Inner half of a rack console's lid, facing the keys; 30,000 a year. Datum (mm): centre line, console's rear, and the bezel's visible face, z up into the lid.

The deck lies 1 mm below that face, and the hinge axis is at y=9.4, z=8.4. The outer cover, 432 wide and reaching y=344.5, meets it at z=8.4; in front the cover's lip hangs to z=-22.5 before the deck's front at y=337, with a gap 136 wide over a finger scoop, and at the rear, within x=±129.5, the cover reaches down to z=4.7. The LCD, 382.2x244.5, is centred at y=170, its front at z=3.5; 369x231 must stay visible. Hinge covers, 36 wide, stand at x=±164.5; on the hinge axis a Ø6.2 shaft runs outward from each, and the lid's leads run inward from the one at +x. M2.5 threads wait above (±201.5,22) and (±201.5,318), beyond metal rails whose undersides are at z=3.9 and z=5.9 there. A latch bar slides on its inside, with hooks 3 wide at x=±150, y=315-318, that move 3 back against two springs. A release button in the cover pushes it with two wedges at x=±14.7, their backs at y=308. Menu keys, 6.5x45, sit at (-201.5,96); their switch board is screwed on at y=59 and y=133, z=8. Fingers lift the lid at y=325.5, where an 88x8 lens lights up; its lamp board is screwed on at x=±66, z=9.5. A Ø10 magnet goes at (-160,38). It encloses a lamp inverter.

So many seats on one thin face call for a moulding: PC-ABS V0, because of the inverter, with a 2 mm floor.

The rear edge is rounded at 8.4 mm about the hinge axis, so the gap to the deck stays 1 mm as the lid turns. The window's edges slope at 10 degrees toward the picture, and a rib all round stands under the LCD's rim.

Four screws near the corners leave 300 to 400 mm of free edge between them. Sixteen moulded hooks snap into the cover and hold the edges shut. Rubber pads fit into the screw recesses.

The latch hooks' openings run from y = 312 to 318.25, so their ends also stop the bar's 3 mm stroke. Ribs guide the bar and seat its springs.

A recess 116 x 17 mm and 4 mm deep gives the fingers a hold, with the lens in its floor.

CAD program (CadQuery, mm):

```python
"""Bezel. Here z = 0 is the console's underside; the visible face is at z = 25.5 (FACE_Z)."""

import cadquery as cq
from math import radians, sqrt, tan

SIDES = (1, -1)
HALF = 216
HEIGHT = 42.3
LID_FRONT = 344.5
BOW_CENTRE = -4300
WALL, THIN, DRAFT = 2.2, 2, 1
SHUT = 3  # the lean of an edge along which a mould's halves shut
RIB = 1.3
SCOOP_Y = 317.5
SWITCH_HOLE_X = 37
SWITCH_GAP = 6
AXIS_Y = 9.4
LID_R = 8.4
AXIS_Z = HEIGHT - LID_R
FACE_Z = HEIGHT - 2 * LID_R
BEZEL_FLOOR = FACE_Z + THIN
HINGE_X = 164.5
NOTCH_W = 39
NOTCH_Y = 22
LIP_Z, LIP_T, LIP_GAP_X, COVE_R, APRON_X, APRON_Z = 3, 4.1, 68, 8, 129.5, 30.2
SCREEN, SCREEN_Y = (369, 231), 170
LCD = (382.2, 244.5, 6.5)
LCD_Z = 29
RIM_Z = LCD_Z - 0.5
LID_SCREW_X = 201.5
PAD_Y = 148
PADS, PAD_SEAT, HEAD_SEAT = (SCREEN_Y - PAD_Y, SCREEN_Y + PAD_Y), FACE_Z + 0.5, FACE_Z + 2.8
RAIL_SEATS = (AXIS_Z - 4.5, AXIS_Z - 2.5)
MENU_X, MENU_Y, MENU_KEYS, MENU_W = -201.5, 96, [(-22.5, -6.5), (-5.5, 22.5)], 6.5
GRIP, GRIP_Y, GRIP_Z, LENS = (116, 17), 325.5, FACE_Z + 4, (88, 8)
LAMP_X = 66
LAMP_Z = 35
MAGNET = (-160, 38)
SNAP_Z, SNAP_W, SNAP_H, SNAP_BARB = 32, 4, 1.75, 0.6
REAR_SNAPS, OTHER_SNAPS = [(30, 9), (90, 9)], [(211.4, y) for y in (80, 140, 200, 260)] + [(74, 332.5), (135, 332.5)]
HOOK_X = 150
HOOK_Y = (315, 318)
TRAVEL = 3
RELEASE = (31, 18)
BAR_X = 156
BAR_Y = (296, 314.5)
BAR_TOP = 32.6
WEDGE_X = RELEASE[0] / 2 - 0.8
WEDGE_BACK = 308
GUIDE_T = 1.5
SPRING_X = 26
SPRING_Y = (300.5, 312.5)
SEAT_L = 2.5


def rect(x0, x1, y0, y1, r=0):
    sketch = cq.Sketch().rect(abs(x1 - x0), abs(y1 - y0))
    if r:
        sketch = sketch.vertices().fillet(r)
    return cq.Workplane("XY", origin=((x0 + x1) / 2, (y0 + y1) / 2, 0)).placeSketch(sketch)


def around(x, y, w, h, r=0):
    return rect(x - w / 2, x + w / 2, y - h / 2, y + h / 2, r)


def disc(x, y, d):
    return cq.Workplane("XY", origin=(x, y, 0)).circle(d / 2)


def plan(half, rear, front):
    """The console's outline, with its bowed front."""
    corner = BOW_CENTRE + sqrt((front - BOW_CENTRE) ** 2 - half ** 2)
    return (
        cq.Workplane("XY")
        .moveTo(-half, corner)
        .lineTo(-half, rear)
        .lineTo(half, rear)
        .lineTo(half, corner)
        .threePointArc((0, front), (-half, corner))
        .close()
    )


def prism(outline, z0, z1, draft=DRAFT):
    """The outline at z0, narrowing by its draft toward z1."""
    body = outline.extrude(abs(z1 - z0), taper=draft)
    if z1 < z0:
        body = body.mirror("XY")
    return body.translate((0, 0, z0))


def pin(x, y, d, z0, z1, draft=0):
    return prism(disc(x, y, d), z0, z1, draft)


def boss(x, y, d, bore, root, tip):
    return pin(x, y, d, root, tip, 0.6).cut(pin(x, y, bore, root, tip))


def frame_rib(w, h, root, tip):
    """A rib all round the screen, w x h along its middle."""
    outer = prism(around(0, SCREEN_Y, w + RIB, h + RIB, 2 + RIB), root, tip, 0.6)
    return outer.cut(prism(around(0, SCREEN_Y, w - RIB + 0.1, h - RIB + 0.1, 2), tip, root, 0.6))


def cut_all(body, tools):
    for tool in tools:
        body = body.cut(tool)
    return body


def hinge_notches(grow, z0, z1):
    return [prism(rect(s * HINGE_X - NOTCH_W / 2 - grow, s * HINGE_X + NOTCH_W / 2 + grow, -10, NOTCH_Y + grow, 1 + grow), z0, z1) for s in SIDES]


def inner_corners(shell, wall, z):
    """Where the flanks and the hinge notches meet the floor of a lid's half"""
    edges = shell.edges().vals()
    spots = [cq.Vertex.makeVertex(s * x, y, z) for s in SIDES for x, y in ((HALF - wall, SCREEN_Y), (HINGE_X, NOTCH_Y + wall))]
    return [min(edges, key=spot.distance) for spot in spots]


def shaft_ways():
    length = NOTCH_W + 6
    return [cq.Workplane("YZ", origin=(s * HINGE_X - length / 2, AXIS_Y, AXIS_Z)).circle(3.5).extrude(length) for s in SIDES]


def behind_lip(depth, top):
    """All that lies more than depth behind the lid's front face, up to top."""
    return prism(plan(HALF + 30, -30, LID_FRONT - depth), LIP_Z, top)


def flanks_below(rear):
    """Below the parting the lid narrows, out to the ends of its lip."""
    return prism(rect(-HALF, HALF, rear, LID_FRONT + 8), AXIS_Z, LIP_Z, SHUT)


def lip_gap(grow):
    return prism(rect(-LIP_GAP_X - grow, LIP_GAP_X + grow, SCOOP_Y, LID_FRONT + 10), LIP_Z, FACE_Z + grow, SHUT)


def snap_hook(footed):
    """A foot under the barb spares the mould an undercut behind the bezel's rear wall."""
    stem = [(0.1, -SNAP_H - 0.1), (-SNAP_BARB, -SNAP_H - 0.1), (-SNAP_BARB - 0.1, -7)] if footed else [(0.1, -7)]
    head = [(RIB + 0.1, -7), (RIB, SNAP_H), (0.2, SNAP_H), (-SNAP_BARB, 0.4), (-SNAP_BARB, 0), (0.1, 0)]
    return cq.Workplane("XZ", origin=(0, SNAP_W / 2, 0)).polyline(stem + head).close().extrude(SNAP_W)


def snaps(spots, footed):
    """The hooks on both sides of the lid, with the catch at SNAP_Z; their +x points outward."""
    return [
        snap_hook(footed).rotate((0, 0, 0), (0, 0, 1), 90 - s * 90).translate((s * x, y, SNAP_Z))
        for s in SIDES
        for x, y in spots
    ]


def bezel_body(inset=0):
    below = behind_lip(LIP_T - inset, FACE_Z + inset).faces(">Z").edges(">Y").fillet(COVE_R + inset)
    rise = LID_R * tan(radians(DRAFT))
    body = prism(plan(HALF + rise - inset, AXIS_Y - LID_R - rise + inset, LID_FRONT + 5), HEIGHT, LIP_Z)
    body = body.cut(below).faces("<Y").edges("<Z").fillet(LID_R - inset)
    body = cut_all(body, [lip_gap(inset), *hinge_notches(inset, FACE_Z, HEIGHT)])
    return body.cut(prism(around(0, GRIP_Y, GRIP[0] + 2 * inset, GRIP[1] + 2 * inset, 4 + inset), FACE_Z, GRIP_Z + inset, 10))


def window():
    return prism(around(0, SCREEN_Y, SCREEN[0] + 1.6, SCREEN[1] + 1.6, 1.5), FACE_Z, RIM_Z, 10)


def pad_holes():
    return [pin(s * LID_SCREW_X, y, d, FACE_Z, z) for s in SIDES for y, top in zip(PADS, RAIL_SEATS) for d, z in ((7.2, PAD_SEAT), (5.6, HEAD_SEAT), (2.8, top))]


def apron_gap():
    return prism(rect(-APRON_X - 0.3, APRON_X + 0.3, -8, AXIS_Y), AXIS_Z, APRON_Z - 0.1, SHUT)


def lens_outline(grow):
    return around(0, GRIP_Y, LENS[0] + 2 * grow, LENS[1] + 2 * grow, LENS[1] / 2 + grow - 0.5)


bezel = bezel_body().intersect(behind_lip(WALL + 0.1, AXIS_Z).intersect(flanks_below(-8)))
bezel = bezel.cut(bezel_body(THIN))
bezel = bezel.newObject(inner_corners(bezel, THIN, BEZEL_FLOOR)).fillet(THIN / 2)
bezel = cut_all(bezel, [apron_gap(), *shaft_ways()])
bezel = bezel.union(prism(around(0, SCREEN_Y, SCREEN[0] + 4, SCREEN[1] + 4, 2.5), BEZEL_FLOOR, RIM_Z))
for s in SIDES:
    for y, top in zip(PADS, RAIL_SEATS):
        bezel = bezel.union(pin(s * LID_SCREW_X, y, 9, BEZEL_FLOOR, top, DRAFT))
bezel = cut_all(bezel, [window(), *pad_holes()])
bezel = bezel.cut(prism(lens_outline(0.1), GRIP_Z, GRIP_Z + THIN, 0))
openings = [rect(s * HOOK_X - 2, s * HOOK_X + 2, HOOK_Y[0] - TRAVEL, HOOK_Y[1] + 0.25) for s in SIDES]  # they stop both ends of the bar, both ways
openings.append(around(MENU_X, MENU_Y, MENU_W + 0.6, 2 * MENU_KEYS[1][1] + 0.6, 1.3))
bezel = cut_all(bezel, [prism(o, FACE_Z, BEZEL_FLOOR, 0) for o in openings])

# snap hooks, the rib under the LCD's steel rim, spring seats, guides of latch bar and wedges, bosses, ribs and the magnet's ring
within = bezel_body(THIN / 2)
details = [hook.intersect(within) for hook in snaps(REAR_SNAPS, True) + snaps(OTHER_SNAPS, False)]
details.append(frame_rib(LCD[0] - 3, LCD[1] - 3, BEZEL_FLOOR, LCD_Z))
details += [prism(rect(s * SPRING_X - 2, s * SPRING_X + 2, SPRING_Y[0] - SEAT_L, SPRING_Y[0]), BEZEL_FLOOR, BAR_TOP - 0.4, 0.6) for s in SIDES]
details += [prism(rect(s * (BAR_X + 0.4), s * (BAR_X + 1.7), BAR_Y[0] - 1, HOOK_Y[1]), BEZEL_FLOOR, BEZEL_FLOOR + 3) for s in SIDES]
details += [boss(MENU_X, MENU_Y + s * SWITCH_HOLE_X, 4.6, 1.7, BEZEL_FLOOR, BEZEL_FLOOR + SWITCH_GAP) for s in SIDES]
details += [boss(s * LAMP_X, GRIP_Y, 4.6, 1.7, BEZEL_FLOOR, LAMP_Z) for s in SIDES]
details += [prism(rect(s * (LAMP_X + 1.5), s * LID_SCREW_X, GRIP_Y - 0.65, GRIP_Y + 0.65), BEZEL_FLOOR, AXIS_Z, 0.6) for s in SIDES]
details.append(prism(around(0, GRIP_Y + 7.5, 2 * LAMP_X + 8, 1.4), BEZEL_FLOOR - 1, AXIS_Z, 0.6).intersect(within))
details += [prism(rect(s * WEDGE_X - 1, s * WEDGE_X + 1, WEDGE_BACK + 0.1, WEDGE_BACK + 0.1 + GUIDE_T), BEZEL_FLOOR, BAR_TOP, 0.6) for s in SIDES]
details.append(boss(*MAGNET, 12.9, 10.3, BEZEL_FLOOR, BEZEL_FLOOR + 3))
for detail in details:
    bezel = bezel.union(detail)

result = bezel
```
